Rotating column of a palletizing robot, between swing and shoulder. Datum: swing axis at the column's underside; x forward, z up, in mm.

- Swing reducer below: pilot 206, fourteen M10 threads on a 228 circle.
- Swing motor, upright at x −110, z 63: pilot 110, four M8 on 145. It drives a 174 wheel inside the column, at z 26 to 42.
- A 60 cable tube rises on the axis through a 75 × 8 seal.
- Shoulder axis along y, at x 160, z 238. Reducer at y −58: pilot 186, sixteen M10 threads on 204. Motor at y 18, flange as above.
- Swing stop: a 32 pin pointing down at x 176, 38 kN.
- Shoulder stop block at y −58, 68 behind and 118 below that axis: 43 kN at 145 radius. Three M12, 44 apart along the pin's path, and two 16 dowels midway between them.
- Cable bracket on top, at z 63: two M6 at x −26 and −2, y −82.
- Oil inside; dusty depot. 1,500 a year.

Two reducers at right angles, two motors and two stops meet in one piece that must stay stiff. At 1,500 a year a sand casting in ductile iron does this without welding. The mould parts in the plane through the swing axis and square to the shoulder axis, so the shoulder ring and stop lugs draw sideways.

The upright is a hollow box with side walls of about 14 mm. Its core is held through a 40 mm hole under the shoulder motor. The shoulder stop brings 43 kN × 0.145 m = 6.2 kN m. At the narrow root, with a section modulus near 160 cm³, that is about 40 MPa.

The shoulder reducer's screws pass through the ring from the motor's side, so the ring needs no threads for them. The swing stop pin presses into a solid lug, 50 mm deep. O-ring recesses at the reducers and motors keep the oil in. Seats, faces and threads are milled from four sides.

The model, in CadQuery:

```python
"""Column. Its underside, the brief's datum, lies at z = 282 here; x and y agree. A1 is the swing axis, A2 the shoulder axis."""

import math
import cadquery as cq

X, Y, Z = cq.Vector(1, 0, 0), cq.Vector(0, 1, 0), cq.Vector(0, 0, 1)


def facing(out, at=(0, 0, 0)):
    """The plane through at that looks along out."""
    return cq.Plane(at, Y if abs(out.x) > 0.01 else X, out)


def polar(r, angle):
    return r * math.cos(math.radians(angle)), r * math.sin(math.radians(angle))


def spaced(count):
    return tuple((k + 0.5) * 360 / count for k in range(count))


def ring(at, out, circle, angles):
    """Points on a bolt circle."""
    return [facing(out, at).toWorldCoords(polar(circle / 2, a)) for a in angles]


def tangent(radius, angle):
    """A plane on the shoulder ring's face, with x along the circle."""
    p, = ring(RING_AT, Y, 2 * radius, (angle,))
    return cq.Plane(p, (-Y).cross(p - cq.Vector(*RING_AT)), -Y)


def outline(points):
    """A closed sketch through corners (x, y) or (x, y, radius)."""
    corners = [p[:2] for p in points]
    sketch = cq.Sketch().polygon([*corners, corners[0]])
    for x, y, radius in (p for p in points if len(p) == 3):
        sketch = sketch.reset().vertices(cq.selectors.NearestToPointSelector((x, y, 0))).fillet(radius)
    return sketch.reset()


def panel(width, height, radius):
    return cq.Sketch().rect(width, height).vertices().fillet(radius).reset()


def turn(points, on=cq.Plane.XY()):
    """Revolves the section (radius, height) about the plane's normal."""
    across = cq.Plane(on.origin, on.xDir, -on.yDir)
    return cq.Workplane(across).placeSketch(outline(points)).revolve(360, (0, 0, 0), (0, 1, 0))


def holes(at, out, d, depth, kind="clear", sink=(), fine=0):
    """Like holes. at: their mouths; out: the way out of the metal; kind: clear, tapped or reamed;
    sink: (diameter, height) cleared above each mouth; fine: pitch, where it is not the coarse one."""
    wall = [(sink[0] / 2, sink[1]), (sink[0] / 2, 0)] if sink else []
    wall += [(d / 2, 0), (d / 2, -depth)]
    if kind == "tapped":
        pitch = fine or PITCH[d]
        drill = round(d - pitch, 2)
        wall += [(drill / 2, -depth), (drill / 2, -depth - 2 * pitch)]
    elif kind == "reamed":
        wall += [(d / 2 - 0.1, -depth), (d / 2 - 0.1, -depth - 1)]
    hole = turn([(0, wall[0][1]), *wall, (0, wall[-1][1])]).val()
    return cq.Workplane().newObject([hole.moved(facing(out, p).location) for p in at])


def seat(at, out, steps, sealed=False):
    """A stepped bore with a lead-in: (diameter, depth) from the mouth inward. sealed: an O-ring lies in a recess at the mouth."""
    r, sunk = steps[0][0] / 2, GLAND_H if sealed else 0
    tops = [sunk + LEAD, *(depth for _, depth in steps)]
    wall = [p for (d, depth), top in zip(steps, tops) for p in ((d / 2, -top), (d / 2, -depth))]
    recess = [(r + GLAND_W, 0), (r + GLAND_W, -sunk)] if sealed else []
    return turn([(0, 0), *recess, (r + LEAD, -sunk), *wall, (0, -steps[-1][1])], facing(out, at))


def round_face(at, out, d, height):
    """A machined circle about at, cleared for height above it."""
    return cq.Workplane(facing(out, at)).circle(d / 2).extrude(height)


def square_face(at, out, size, height, corner=10):
    """A machined rectangle about at, cleared for height above it; corner: radius that the cutter leaves."""
    return cq.Workplane(facing(out, at)).placeSketch(panel(*size, corner)).extrude(height)


def slot(a, b, out, width, height):
    """A milled slot with round ends about a and b on its floor."""
    return cq.Workplane(cq.Plane((a + b) * 0.5, b - a, out)).slot2D((b - a).Length + width, width).extrude(height)


def oil_ports(at, out, wall, bore=6):
    """The thread for a DIN 906 M10x1 plug, and the bore from it through the wall."""
    return holes(at, out, 10, 10, "tapped", fine=1), holes(at, out, bore, wall)


def notch(at, out, way, r0, r1, depth=8):
    """A zeroing notch in a face, from radius r0 out through the rim."""
    floor = cq.Vector(*at) - out * depth
    return slot(floor + way * r0, floor + way * r1, out, NOTCH_W, depth)


CLEAR = {3: 3.4, 4: 4.5, 5: 5.5, 6: 6.6, 8: 9, 10: 11, 12: 13.5, 16: 17.5, 20: 22}
PITCH = {3: 0.5, 4: 0.7, 5: 0.8, 6: 1, 8: 1.25, 10: 1.5, 12: 1.75, 16: 2, 20: 2.5}
STOCK = 3
DRAFT = 2
LEAD = 0.5
NOTCH_W = 5
LEAST_DRAFT = 1.2
GLAND_W = 2.6
GLAND_H = 1.5
SHOULDER_X = 160
SHOULDER_Z = 520
A2_RANGE = (-185, 65)
MOTOR_PILOT, MOTOR_CIRCLE = 110, 145
RV1_PILOT, RV1_FLANGE, RV1_CIRCLE = 206, 50, 228
RV1_ANGLES = tuple(s * a for s in (1, -1) for a in range(45, 136, 15))
RV2_PILOT, RV2_FLANGE, RV2_CIRCLE = 186, 49, 204
A1_GEARS = (2, 25, 85)  # module, teeth of pinion and wheel
PIN1_D, PIN1_BOSS, PIN1_DEPTH = 32, 34, 50  # boss: radius of the iron round it
PIN_VENT = 20
PIN_LEDGE = 6
STOP1_R = 176
BLOCK2_R = 136.5
BLOCK2 = (135, 45, 50)  # along the pin's path, across it, high; the ends of the A2 block are mitred to face the pin
BLOCK2_BOLTS, BLOCK2_DOWELS = (-44, 0, 44), (-22, 22)
BASE_TOP = 235
RV1_Z = BASE_TOP - 3
TUBE_D = 60
TABLE_R, TABLE_Z, TABLE_TOP, COLUMN_TOP = 138, RV1_Z + RV1_FLANGE, 318, 345
RING_R, HUB_Y, MOTOR2_Y, RING_LAND = 138, -107, 18, 30
RING_Y, MOTOR1_X = HUB_Y + RV2_FLANGE, -A1_GEARS[0] * sum(A1_GEARS[1:]) / 2
TABLE_AT, MOTOR1_AT = (0, 0, TABLE_Z), (MOTOR1_X, 0, COLUMN_TOP)
RING_AT, MOTOR2_AT = (SHOULDER_X, RING_Y, SHOULDER_Z), (SHOULDER_X, MOTOR2_Y, SHOULDER_Z)
UPRIGHT = [(300, 34, 128, -66, 66, 2.6), (345, 42, 160, -60, 60, 3), (390, 46, 222, -52, 52, 3.5), (440, 44, 262, -48, 48, 4), (520, 34, 286, -44, 44, 4)]
UPRIGHT_ROOM = [(341, 56, 140, -46, 46, 3), (390, 61, 200, -38, 38, 3.5), (440, 59, 240, -34, 34, 4)]
UPRIGHT_PRINT, UPRIGHT_PRINT_D = (105, 0, 372), 40
MOTOR_BOSS = [(TABLE_Z + 6, -160, -60, -52, 52, 4), (TABLE_Z + 30, -176, -44, -67, 67, 6), (COLUMN_TOP + 6, -177, -43, -68, 68, 6)]
TABLE_SOLE = square_face((35, 0, TABLE_Z), -Z, (370, 300), 8)
TABLE_STOP = seat((STOP1_R, 0, TABLE_Z), -Z, [(PIN1_D, PIN1_DEPTH), (PIN_VENT, PIN1_DEPTH + PIN_LEDGE + 2)])
COLUMN_DECK = square_face((-94, 0, COLUMN_TOP), Z, (188, 220), 9)
BRACKET_LAND = square_face((-5, -73, COLUMN_TOP), Z, (30, 74), 9)
TABLE_STEPS = [(RV1_PILOT, 20), (184, 44), (100, 49), (75, 57), (TUBE_D + 4, 70)]
TABLE_SEAT = seat(TABLE_AT, -Z, TABLE_STEPS, sealed=True)
TABLE_PORT = oil_ports([(-22, 70, COLUMN_TOP)], Z, COLUMN_TOP - TABLE_Z - TABLE_STEPS[1][1])  # A1 filler
TABLE_RING = holes(ring((0, 0, TABLE_TOP - 6), Z, RV1_CIRCLE, RV1_ANGLES), Z, CLEAR[10], TABLE_TOP - 6 - TABLE_Z, sink=(18, 36))
TABLE_FIXTURE = holes(ring(TABLE_AT, Z, 242, (-127.5, -82.5, -52.5, 52.5, 82.5, 127.5)), -Z, CLEAR[6], TABLE_TOP + 3 - TABLE_Z)
MOTOR1_SEAT = seat(MOTOR1_AT, Z, [(MOTOR_PILOT, 6), (62, 44)], sealed=True)
MOTOR1_TAPS = holes(ring(MOTOR1_AT, Z, MOTOR_CIRCLE, spaced(4)), Z, 8, 14, "tapped")
RING_FACE = round_face(RING_AT, -Y, 2 * RING_R + 4, STOCK + 1)
RING_STEPS = [(RV2_PILOT, 28), (170, 35)]
RING_SEAT = seat(RING_AT, -Y, RING_STEPS, sealed=True)
RING_BOLTS = holes(ring((SHOULDER_X, RING_LAND, SHOULDER_Z), Y, RV2_CIRCLE, spaced(16)), Y, CLEAR[10], RING_LAND - RING_Y, sink=(18, 20))
RING_LUG = (-70, 30, 148)  # angle, width, outer radius
TABLE_NOTCH, RING_NOTCH = notch(TABLE_AT, -Z, Y, 134, 141), notch(RING_AT, -Y, X, 124, 139, 5)
MOTOR2_FACE = round_face(MOTOR2_AT, Y, 178, STOCK + 1)
MOTOR2_SEAT = seat(MOTOR2_AT, Y, [(MOTOR_PILOT, 6)], sealed=True)
MOTOR2_TAPS = holes(ring(MOTOR2_AT, Y, MOTOR_CIRCLE, spaced(4)), Y, 8, 15, "tapped")
RING_PORTS = oil_ports(ring(MOTOR2_AT, Y, 152, (90, 270)), Y, MOTOR2_Y - RING_Y - RING_STEPS[1][1])  # A2 drain and filler
BRACKET_TAPS = holes([(x, -82, COLUMN_TOP) for x in (-26, -2)], Z, 6, 10, "tapped")
BLOCK2_AT = tangent(BLOCK2_R, sum(A2_RANGE) / 2 + 180)
BLOCK2_TAPS = holes([BLOCK2_AT.toWorldCoords((x, 0)) for x in BLOCK2_BOLTS], -Y, 12, 21, "tapped")
BLOCK2_PINS = holes([BLOCK2_AT.toWorldCoords((x, 0)) for x in BLOCK2_DOWELS], -Y, 16, 24, "reamed")
BLOCK2_LAND = slot(*(BLOCK2_AT.toWorldCoords((x, 0)) for x in (-42, 42)), -Y, BLOCK2[1] + 9, STOCK + 1)


def lean(height, angle=DRAFT):
    return abs(height) * math.tan(math.radians(angle))


def drum(r, z0, z1, edge, on):
    """A cast boss along the pull, widest at the parting (z = 0)."""
    return turn([(0, z0), (r - lean(z0), z0, edge), (r, 0), (r - lean(z1), z1, edge), (0, z1)], on)


def cast_pad(width, height, radius, z0, z1, on):
    """A cast lug along the pull, widest at the parting (z = 0)."""
    halves = []
    for z in (z0, z1):
        less = lean(z)
        end = panel(width - 2 * less, height - 2 * less, radius - less).moved(cq.Location(cq.Vector(0, 0, z)))
        halves.append(cq.Workplane(on).placeSketch(panel(width, height, radius), end).loft())
    return halves[0].union(halves[1])


def parting(at):
    """A plane that looks along y, moved to y = 0."""
    return cq.Plane((at.origin.x, 0, at.origin.z), at.xDir, at.zDir)


def ridge(at, out, pull, size):
    """Cut from a cast face that lies along the pull, gives it its draft to both sides of the parting."""
    drop = -lean(size, LEAST_DRAFT)
    return (
        cq.Workplane(cq.Plane(at, pull, pull.cross(out)))
        .polyline([(-size, drop), (0.5, 0), (size, drop), (size, 10), (-size, 10)])
        .close()
        .extrude(size, both=True)
    )


def section(x, y0, y1, z0, z1, n, mid, slope):
    """The outline across x: y0 to y1 wide at height mid, z0 to z1 high; n is 2 for an ellipse and 6 nearly square."""
    y, half, edges = (y0 + y1) / 2, (y1 - y0) / 2, []
    for high in (z1 - mid, z0 - mid):
        draft = min(slope * abs(high), 0.6 * half)
        turns = [k * math.pi / 400 for k in range(401)]
        rise = [abs(math.sin(t)) ** (2 / n) if 0 < k < 400 else 0 for k, t in enumerate(turns)]
        fine = [(x, y + (half - draft * r) * math.copysign(abs(math.cos(t)) ** (2 / n), math.cos(t)), mid + high * r) for t, r in zip(turns, rise)]
        run = [0]
        for a, b in zip(fine, fine[1:]):
            run.append(run[-1] + math.dist(a, b))
        inner = []
        for k in range(1, 12):
            s = run[-1] * k / 12
            i = sum(r <= s for r in run) - 1
            part = (s - run[i]) / (run[i + 1] - run[i])
            inner.append(tuple(a + (b - a) * part for a, b in zip(fine[i], fine[i + 1])))
        ways = [cq.Vector(0, -draft, way * high).normalized() * (run[-1] / 12) for way in (1, -1)]
        edges.append(cq.Edge.makeSpline([cq.Vector(*p) for p in (fine[0], *inner, fine[-1])], tangents=ways, parameters=list(range(13)), scale=False))
    return cq.Wire.assembleEdges(edges)


def closing(row, depth):
    """Rows that close an end flat over depth, with an edge of that radius."""
    x, y0, y1, z0, z1, n, mid = row
    rows = []
    for f in (0.12, 0.2, 0.3, 0.4, 0.5, 0.6, 0.7, 0.8, 0.87, 0.93, 0.97, 0.99, 1):
        edge = depth * (1 - f)
        rows.append((x + depth * (1 - math.sqrt(1 - f * f)), y0 + edge, y1 - edge, z0 + edge, z1 - edge, n, mid))
    return rows


def even(rows):
    """Rows at even steps, on curves that pass through the given ones without overshooting."""
    steps = [math.hypot(b[0] - a[0], max(abs(v - u) for u, v in zip(a[1:5], b[1:5]))) for a, b in zip(rows, rows[1:])]
    rates = [[(v - u) / h for u, v in zip(a, b)] for a, b, h in zip(rows, rows[1:], steps)]
    slopes = [rates[0], *([2 * p * q / (p + q) if p * q > 0 else 0 for p, q in zip(a, b)] for a, b in zip(rates, rates[1:])), rates[-1]]
    out, count = [], min(max(round(sum(steps) / 15), 14), 60)
    for i in range(count):
        s, k = i * sum(steps) / (count - 1), 0
        while k < len(steps) - 1 and s > steps[k]:
            s, k = s - steps[k], k + 1
        t, h = s / steps[k], steps[k]
        out.append([(1 + 2 * t) * (1 - t) ** 2 * a + t * (1 - t) ** 2 * h * p + t * t * (3 - 2 * t) * b + t * t * (t - 1) * h * q
                    for a, b, p, q in zip(rows[k], rows[k + 1], slopes[k], slopes[k + 1])])
    return out


def sculpted(rows, start=0):
    """A smooth solid up through rows (z, x0, x1, y0, y1, n), with draft along y; start: depth of a closed lower end."""
    on = cq.Plane.named("ZX")
    rows = [(*r, (r[3] + r[4]) / 2) for r in rows]
    first = closing(rows[0], start) if start else rows[:1]
    wires = [section(*r, lean(1)).moved(on.location) for r in even(first + rows[1:])]
    return cq.Workplane(obj=cq.Solid.makeLoft(wires))


def column_skin():
    shoulder, side = facing(Y, (SHOULDER_X, 0, SHOULDER_Z)), -RING_Y + STOCK
    angle, width, r = RING_LUG
    return (
        sculpted(MOTOR_BOSS)
        .union(turn([(0, TABLE_Z - 8), (TABLE_R, TABLE_Z - 8), (TABLE_R, TABLE_TOP - 3, 6), (106, TABLE_TOP + 5, 5), (100, COLUMN_TOP + 8), (0, COLUMN_TOP + 8)]))
        .cut(ridge((-40, 0, COLUMN_TOP + 5), Z, Y, 150))
        .cut(ridge((0, 0, TABLE_Z - 5.5), -Z, Y, 150))
        .union(sculpted(UPRIGHT))
        .union(drum(RING_R, -side, side - STOCK, 5, shoulder))
        .union(cast_pad(120, BLOCK2[1] + 5, 16, -6, side, parting(BLOCK2_AT)))  # under the stop block
        .union(cast_pad(2 * PIN1_BOSS + 18, PIN1_DEPTH + 2 * PIN_LEDGE, 8, -PIN1_BOSS, PIN1_BOSS, facing(Y, (STOP1_R - 9, 0, TABLE_Z + PIN1_DEPTH / 2))))  # holds the A1 stop pin
        .union(cast_pad(width, 22, 6, 8 - side, 10, parting(tangent(r - 11, angle))))
        .cut(turn([(0, -side), (90, -side), (88, RING_Y + 25, 3), (82, RING_Y + 25), (81, RING_Y + 32, 3), (52, RING_Y + 32, 3), (50, 0), (52, MOTOR2_Y + STOCK),
                   (97, MOTOR2_Y + STOCK, 5), (102, side - 14, 4), (118, side - 13, 3), (122, side), (0, side)], shoulder))
    )


def column_room():
    """Room for the A1 reducer, its wheel and the cable tube"""
    return turn([(0, TABLE_Z - 55), (100, TABLE_Z - 45), (100, TABLE_Z + 16), (89, TABLE_Z + 17), (89, TABLE_Z + 40, 4), (29, TABLE_Z + 42), (29, COLUMN_TOP + 35), (0, COLUMN_TOP + 38)])


def upright_room():
    """The hollow under the shoulder ring, with its core hole under the A2 motor"""
    r = UPRIGHT_PRINT_D / 2
    return (
        sculpted(UPRIGHT_ROOM, 8)
        .cut(cq.Workplane(facing(Y, (SHOULDER_X, 0, SHOULDER_Z))).circle(RING_R - 15).extrude(60, both=True))
        .union(turn([(0, 20), (r + lean(35), 20), (r - lean(45), 100), (0, 100)], facing(Y, UPRIGHT_PRINT)))
        .cut(cq.Workplane(BLOCK2_AT).placeSketch(panel(130, BLOCK2[1] + 5, 16)).extrude(-31))
    )


column = column_skin().cut(column_room()).cut(upright_room())
for tool in (
    TABLE_SOLE, COLUMN_DECK, BRACKET_LAND, TABLE_SEAT, TABLE_RING, TABLE_FIXTURE, MOTOR1_SEAT, MOTOR1_TAPS, BRACKET_TAPS, *TABLE_PORT, TABLE_STOP, TABLE_NOTCH,
    RING_FACE, RING_SEAT, RING_BOLTS, BLOCK2_LAND, BLOCK2_TAPS, BLOCK2_PINS, MOTOR2_FACE, MOTOR2_SEAT, MOTOR2_TAPS, *RING_PORTS, RING_NOTCH,
):
    column = column.cut(tool)

result = column
```
